- Job: insulate either end of a small 200 V stator and shape its coils while a needle winds them. 60,000 a year.
- Datum: the iron's end face and the motor axis.
- Iron: 12 teeth, 2.6 mm wide, bore 20.6 mm, outside 35 mm. Along a tooth, the tip's back is at radius 11 mm and the slot floor at 15.4 mm.
- Slot liners, 0.2 mm thick, stand 1 mm out of every slot.
- Coils: from radius 11.2 to 15.2 mm, building up 0.9 mm at the inner end and 2.0 mm at the outer.
- At the rear end only: 24 wire pins, 0.6 mm thick, on radius 16.1 mm, 7° either side of each tooth; they need 1.6 mm of hold.
- A ring board, 34.2 mm across, lies 4.3 mm above the iron at that end.
- On assembly, one tooth's centreline passes a fixed pin whose tip is at radius 17 mm.
- Everything is potted afterwards.

The wire needs a floor and two fences at each tooth. I mould all twelve in one ring of PBT-GF30, a flame-retardant grade stiff enough for winding.

A bridge 1.4 mm high crosses each tooth, its top edges rounded by 0.5 mm for the wire. The coil's outer end reaches 1.4 + 2.0 = 3.4 mm, so the outer wall is 3.6 mm high. At the inner end it reaches 2.3 mm, below a 3.3 mm cheek.

The liners also locate the part: slot-shaped recesses 1.1 mm deep underneath take their 1 mm ends. The wall carries 24 blind holes of 0.66 mm for the pins. Six feet, 0.7 mm high, bring the board to 4.3 mm and leave room for the wire ends below it.

The outside is 34 mm across, which would just touch the fixed pin. A flat at 16.8 mm clears it. A second flat opposite takes the gate, so its mark stays inside the round.

The part in FreeCAD (millimetres):

```python
"""End insulator. Coil former for one end of the stack: a wall with pin holes, a bridge and a cheek over each tooth; the liners' ends, in the room below, locate it."""

from math import cos, radians, sin, tan
import FreeCAD as App
import Part
from FreeCAD import Vector

TEETH = 12
STATOR_BORE = 20.6
TOOTH_W, TIP_BACK, SLOT_FLOOR, SLOT_MOUTH, SLOT_R = 2.6, 11, 15.4, 1.8, 0.3  # tip and floor are measured along the tooth
LINER_T = 0.2
LINER_ROOM = 1.1
INSULATOR_R, BRIDGE_T, WALL_H, CHEEK_H, CHEEK_W, STANDOFF_H = 17, 1.4, 3.6, 3.3, 4, 4.3
FEET, FOOT_CIRCLE_R, FOOT_D = 6, 16.37, 1  # the connection board lies on them
COIL_IN, COIL_OUT = TIP_BACK + LINER_T, SLOT_FLOOR - LINER_T
INSULATOR_FLAT = 16.8  # one flat passes the stator's key, the other takes the gate's mark
PIN_CIRCLE_R = 16.1
PIN_ANGLE = 7
PIN_D = 0.6
PIN_DEEP = 1.6
TOOTH_PITCH = 360 / TEETH
PIN_ANGLES = [k * TOOTH_PITCH + side * PIN_ANGLE for k in range(TEETH) for side in (-1, 1)]
GLUE_GAP = 0.06


def polar(radius, angle):
    return radius * cos(radians(angle)), radius * sin(radians(angle))


def slope(angle):
    return tan(radians(angle))


def on_tooth(along, across):
    """A point on the flank of the tooth below a slot that lies along +x."""
    a = radians(TOOTH_PITCH / 2)
    return along * cos(a) + across * sin(a), across * cos(a) - along * sin(a)


def both_sides(side):
    """An outline's lower half, which ends on the x axis, and its mirror image."""
    return side + [(x, -y) for x, y in side[-2::-1]]


def slot_corners():
    """Tip corner and floor corner of one side of a slot, and the middle of its floor."""
    across = TOOTH_W / 2
    return on_tooth(TIP_BACK, across), on_tooth(SLOT_FLOOR, across), (SLOT_FLOOR / cos(radians(TOOTH_PITCH / 2)), 0)


def slot_mouth():
    """One side of a slot's mouth, from inside the bore to the back of the tooth's tip."""
    a = radians(TOOTH_PITCH / 2)
    return (STATOR_BORE / 2 - 1, -SLOT_MOUTH / 2), on_tooth(TIP_BACK, (TIP_BACK * sin(a) - SLOT_MOUTH / 2) / cos(a))


def slot_outline():
    """A winding slot with its mouth, as (x, y), with sharp corners."""
    return both_sides([*slot_mouth(), *slot_corners()])


def around(shape, start=0):
    """Copies of a shape, one per tooth pitch."""
    return [shape.rotated(Vector(0, 0, 0), Vector(0, 0, 1), start + k * TOOTH_PITCH) for k in range(TEETH)]


def slots():
    """All twelve winding slots."""
    points = [Vector(x, y, 0) for x, y in slot_outline()]
    slot = Part.Face(Part.makePolygon(points + points[:1])).extrude(Vector(0, 0, LINER_ROOM))
    corners = [
        e for e in slot.Edges
        if e.BoundBox.ZLength > LINER_ROOM / 2 and abs(abs(e.CenterOfMass.y) - SLOT_MOUTH / 2) > 0.1
    ]
    return around(slot.makeFillet(SLOT_R, corners), TOOTH_PITCH / 2)


def drafted_block(x_min, x_max, width, height):
    """A block on the XY plane whose four sides lean inwards by 0.6 degrees."""
    d = height * slope(0.6)
    # makeWedge narrows along y, so the block is stood up afterwards
    wedge = Part.makeWedge(
        x_min, 0, -width / 2, -width / 2 + d, x_min + d,
        x_max, height, width / 2, width / 2 - d, x_max - d,
    )
    return wedge.rotated(Vector(0, 0, 0), Vector(1, 0, 0), 90)


def coil_polygon(flat_r, z):
    """A wire with one flat per tooth, at flat_r from the axis."""
    corner_r = flat_r / cos(radians(TOOTH_PITCH / 2))
    points = [Vector(*polar(corner_r, (k + 0.5) * TOOTH_PITCH), z) for k in range(TEETH)]
    return Part.makePolygon(points + points[:1])


# tooth
bridge = Part.makeBox(COIL_OUT - COIL_IN + 0.5, TOOTH_W, BRIDGE_T, Vector(COIL_IN - 0.2, -TOOTH_W / 2, 0))
bridge = bridge.makeFillet(
    0.5, [e for e in bridge.Edges if e.BoundBox.XLength > 1 and e.CenterOfMass.z > BRIDGE_T / 2]
)
cheek = drafted_block(STATOR_BORE / 2, COIL_IN, CHEEK_W, CHEEK_H)
tooth = bridge.fuse(cheek).removeSplitter()

# former
former = Part.makeCone(INSULATOR_R, INSULATOR_R - WALL_H * slope(0.6), WALL_H)
former = former.common(drafted_block(-INSULATOR_FLAT, INSULATOR_FLAT, 2 * INSULATOR_R + 2, WALL_H))
room = Part.makeLoft(
    [coil_polygon(COIL_OUT, 0), coil_polygon(COIL_OUT + WALL_H * slope(0.6), WALL_H)], True, True
)
former = former.cut(room)
former = former.multiFuse(around(tooth)).removeSplitter()
former = former.cut(slots()).removeSplitter()

feet = [
    Part.makeCylinder(
        FOOT_D / 2, STANDOFF_H - WALL_H, Vector(*polar(FOOT_CIRCLE_R, TOOTH_PITCH / 2 + k * 360 / FEET), WALL_H)
    )
    for k in range(FEET)
]
former = former.multiFuse(feet).removeSplitter()

pin_holes = [
    Part.makeCylinder((PIN_D + GLUE_GAP) / 2, PIN_DEEP, Vector(*polar(PIN_CIRCLE_R, a), WALL_H - PIN_DEEP))
    for a in PIN_ANGLES
]
former = former.cut(pin_holes).removeSplitter()

result = former
Part.show(result)
```
